This shaft moves both legs of a small walking toy. x runs along its axis, with 0 at the middle frame.

- **Frames:** 2 mm thick, at x = 0, ±20 and ±40. Each has an open fork with a 4.2 mm seat. The shaft snaps into the middle three from below, and must then keep those three from spreading.
- **Leg rods:** 3.4 mm seats, filling x = −12.45 to −4.95 at 3 mm throw towards +Y, and 7.55 to 15.05 opposite.
- **Lever rods:** same seats, at x = ±(28.2 to 31.8), 5 mm throw. The one at −x is turned 232.6° from +Y towards +Z, and the other is opposite.
- **Gear:** a cross-shaped socket, 3.83 mm across with 1.35 mm arms, from x = −49.4 to −43.8.

Torque is 15 mN·m. Each rod may pull 10 N, and two share each leg pin. It turns at 8 to 15 rpm. Yearly need: 50,000.

Four throws, a key and thrust faces fit in one acetal moulding, which also runs well in plastic forks. The parting passes through the middle of every journal, cheek and pin, so there are no undercuts.

Journals are 4 mm and pins 3.2 mm, for 0.2 mm of play. The worst bending is at a leg pin: 20 N in the middle of a 20 mm bay gives 100 N·mm and 31 MPa, about half of acetal's strength. The cross key is the weakest section in torsion, at about 4 MPa.

Cheeks 2 mm thick keep the rods in place sideways, and their faces are drafted. Two 6 mm collars stand 0.25 mm outside the frames at ±20 and stop them spreading. The key is 3.9 mm across with 1.4 mm arms, a light press in the socket, and its end tapers to start it. The far end stops at x = 43, just past the last frame.

The part in build123d (millimetres):

```python
"""Crankshaft."""

from math import atan2, cos, degrees, radians, sin, tan
from build123d import *

DRAFT = 0.6
RUN = 0.2  # play of a moulded pivot
LEAD = 0.3
GAP = 0.15  # end play between neighbours
FLOAT = 0.25  # end play at each thrust face of a shaft
FRAME_PITCH = 20
TIE_SPREAD = 50
FRAME_WEB = 2
CRANK_RISE = 5.5
GEAR_FACE_X = -49.8
GEAR_DISH = 0.4
THROW, LEVER_THROW = 3, 5  # for the step, and for the lean
JOURNAL_D, CRANK_PIN_D = 4, 3.2
CHEEK_RIM, CHEEK = 0.9, 2  # a cheek stands so far beyond its journal
COLLAR_D, COLLAR = 6, 1.4
CRANK_END = 43
KEY_D, KEY_ARM, KEY_LENGTH = 3.9, 1.4, 6  # the cross that carries the crank gear's torque
THIGH = 27.5  # thigh and rear link
HORN, HORN_ANGLE = 29, 92  # hip to the top of the upper triangle
LEVER = 23
LINK = 2.6  # thickness of an eye
CLIP_THICK = 3.6


def polar(length, angle):
    return Vector(length * cos(radians(angle)), length * sin(radians(angle)))


def heading(a, b):
    return degrees(atan2(b.Y - a.Y, b.X - a.X))


def root(f, low, high):
    """Where f changes its sign between low and high."""
    for _ in range(50):
        middle = (low + high) / 2
        low, high = (middle, high) if f(middle) * f(low) > 0 else (low, middle)
    return low


HIP = Vector(TIE_SPREAD / 2, 0)
CRANK = Vector(0, CRANK_RISE)
TOP = polar(HORN, HORN_ANGLE)
CRANK_ANGLE = heading(CRANK, HIP + TOP) - 90
MAIN_THROW = polar(THROW, CRANK_ANGLE)
SWING = root(lambda a: (HIP + polar(THIGH, a - 90) - CRANK - MAIN_THROW).length - (HIP + polar(THIGH, -a - 90) - CRANK + MAIN_THROW).length, 0, 30)
KNEES = (HIP + polar(THIGH, SWING - 90), HIP + polar(THIGH, -SWING - 90))
LEVER_ENDS = [knee - Vector(LEVER, 0) for knee in KNEES]
LEVER_ANGLE = root(lambda a: (LEVER_ENDS[0] - CRANK - polar(LEVER_THROW, a)).length - (LEVER_ENDS[1] - CRANK + polar(LEVER_THROW, a)).length, 120, 240)
INNER, OUTER = (-FRAME_PITCH / 2, FRAME_PITCH / 2), (-1.5 * FRAME_PITCH, 1.5 * FRAME_PITCH)


def shank(d, x0, x1, y=0.0, z=0.0, lead=0.0, mode=Mode.ADD):
    """A round along X, chamfered at both ends by lead."""
    with BuildPart() as rod:
        with Locations(((x0 + x1) / 2, y, z)):
            Cylinder(d / 2, abs(x1 - x0), rotation=(0, 90, 0))
        if lead:
            chamfer(rod.edges().filter_by(GeomType.CIRCLE), lead)
    add(rod.part, mode=mode)


def cross_section(d, arm):
    with BuildSketch() as cross:
        Rectangle(d, arm)
        Rectangle(arm, d)
        Circle(d / 2, mode=Mode.INTERSECT)
    return cross.sketch


def cross_lead(plane, d, arm, length, grow, mode=Mode.ADD):
    """The lead-in of a cross or of its socket: from plane on, it grows by grow all round."""
    ends = [plane * cross_section(d, arm).face(), plane.offset(length) * cross_section(d + 2 * grow, arm + 2 * grow).face()]
    loft(ends, ruled=True, mode=mode)


def crank_throws():
    """From, to and the place of each crank pin, with the crankshaft along X and the gear side's main pin on +Y."""
    lever = polar(LEVER_THROW, LEVER_ANGLE - CRANK_ANGLE)
    one, two = CLIP_THICK / 2 + RUN, CLIP_THICK + GAP + RUN
    return sorted([(x - one, x + one, lever * way) for x, way in zip(OUTER, (1, -1))]
                  + [(x + LINK / 2 - two, x + LINK / 2 + two, Vector(THROW * way, 0)) for x, way in zip(INNER, (1, -1))], key=lambda t: t[0])


def cheek(x, pin, left, right):
    """A crank cheek from x on; its faces are drafted away from the heights left and right of the rounds that meet them."""
    d = pin.length + JOURNAL_D + 2 * CHEEK_RIM
    lean = d * tan(radians(DRAFT))
    with BuildPart() as disc:
        shank(d, x, x + CHEEK, pin.X / 2, pin.Y / 2, lead=LEAD)
        with BuildSketch(Plane.XZ):
            Polygon((x, left), (x + lean, left - d), (x + CHEEK - lean, right - d),
                    (x + CHEEK, right), (x + CHEEK - lean, right + d), (x + lean, left + d), align=None)
        extrude(amount=d, both=True, mode=Mode.INTERSECT)
    add(disc.part)


with BuildPart() as crank:
    start = GEAR_FACE_X + KEY_LENGTH
    key = Plane.YZ.offset(GEAR_FACE_X + GEAR_DISH + 2 * LEAD)
    extrude(key * cross_section(KEY_D, KEY_ARM), start - key.origin.X)
    cross_lead(key, KEY_D, KEY_ARM, -2 * LEAD, -LEAD)
    for x0, x1, pin in crank_throws():
        shank(JOURNAL_D, start, x0 - CHEEK / 2)
        cheek(x0 - CHEEK, pin, 0, pin.Y)
        shank(CRANK_PIN_D, x0 - CHEEK / 2, x1 + CHEEK / 2, pin.X, pin.Y)
        cheek(x1, pin, pin.Y, 0)
        start = x1 + CHEEK / 2
    shank(JOURNAL_D, start, CRANK_END, lead=LEAD)
    for way in (-1, 1):
        x = way * (FRAME_PITCH + FRAME_WEB / 2 + FLOAT)
        shank(COLLAR_D, x, x + way * COLLAR, lead=0.3)

result = crank.part
```
